Installers read the cleave length, 6 to 20 mm in steps of 1, against this plate, which lies beside the fibre in a plastic holder; 20,000 a year are needed, for dry use with frequent wiping. Its seat is 0.5 mm deep and reaches from 5.3 to 20.7 mm from the blade's plane. Measured forward from the fibre's line, the seat's rear edge is at 2.4 mm, but at 4.8 mm where it is nearer than 9.2 mm to the blade; its front edge is at 8.4 mm out to 14 mm from the blade, then slopes to 6.3 mm at 16.2 mm and stays there. Toward the blade the seat is open: nearer than 9.2 mm it has a wall only at the front, with a strip of floor 0.8 mm wide along it, and the plate's end passes 0.9 mm over a clamp's screw.

The marks must survive wiping and keep their distance from the blade. I use 0.5 mm aluminium 5052, flush with the holder, anodised black. The ticks are engraved 0.3 mm deep, so they are not just a surface print.

A laser engraves and cuts in one run, which ties every tick to the plate's edge. The outline is the seat's less 0.1 mm all round. Nothing stops the plate toward the blade, so it is glued in while pushed against the seat's far end; a tick is then at most 0.1 mm out from that play.

Because the seat steps away from the fibre near the blade, the ticks stand in two rows: 10 to 20 mm close to the fibre, and 6 to 10 mm further forward. Each is 0.5 mm wide and 1.5 mm long, with those at multiples of five 2 mm long.

The part in FreeCAD (millimetres):

```python
"""Scale plate. The blade's plane is at x = 43.5 and the fibre's line at y = 21.4; forward is -y, and z = 0 is the seat's floor."""

import FreeCAD as App
import Part
from FreeCAD import Vector

BLADE_X = 43.5
HOLDER_END = 34.3
RIM_BACK = [(38.2, 13), (29.5, 13), (27.3, 15.1)]
SCALE_T, SCALE_PLAY = 0.5, 0.1  # the scale is a plate that lies flush in this seat; its end passes over a clamp's screw
SCALE_SEAT = [*RIM_BACK, (22.8, RIM_BACK[-1][1]), (22.8, 19), (HOLDER_END, 19), (HOLDER_END, 16.6), (RIM_BACK[0][0], 16.6)]
SCALE_SEAT_R = 0.3
TICK_ROWS, TICK_W, TICK_L, TICK_DEPTH = [(range(10, 21), 18.6), (range(6, 11), 16.2)], 0.5, (1.5, 2), 0.3  # distances from the blade, and their y


outline = Part.makePolygon([Vector(x, y, 0) for x, y in SCALE_SEAT + SCALE_SEAT[:1]])
seat = Part.Face(outline).extrude(Vector(0, 0, SCALE_T))
seat = seat.makeFillet(SCALE_SEAT_R, [e for e in seat.Edges if e.BoundBox.ZLength > SCALE_T / 2])
floor = min(seat.Faces, key=lambda f: f.CenterOfMass.z)

plate = Part.Face(floor.OuterWire).makeOffset2D(-SCALE_PLAY).extrude(Vector(0, 0, SCALE_T))

ticks = []
for lengths, y in TICK_ROWS:
    for n in lengths:
        length = TICK_L[n % 5 == 0]
        corner = Vector(BLADE_X - n - TICK_W / 2, y - length, SCALE_T - TICK_DEPTH)
        ticks.append(Part.makeBox(TICK_W, length, TICK_DEPTH, corner))

result = plate.cut(ticks)
Part.show(result)
```
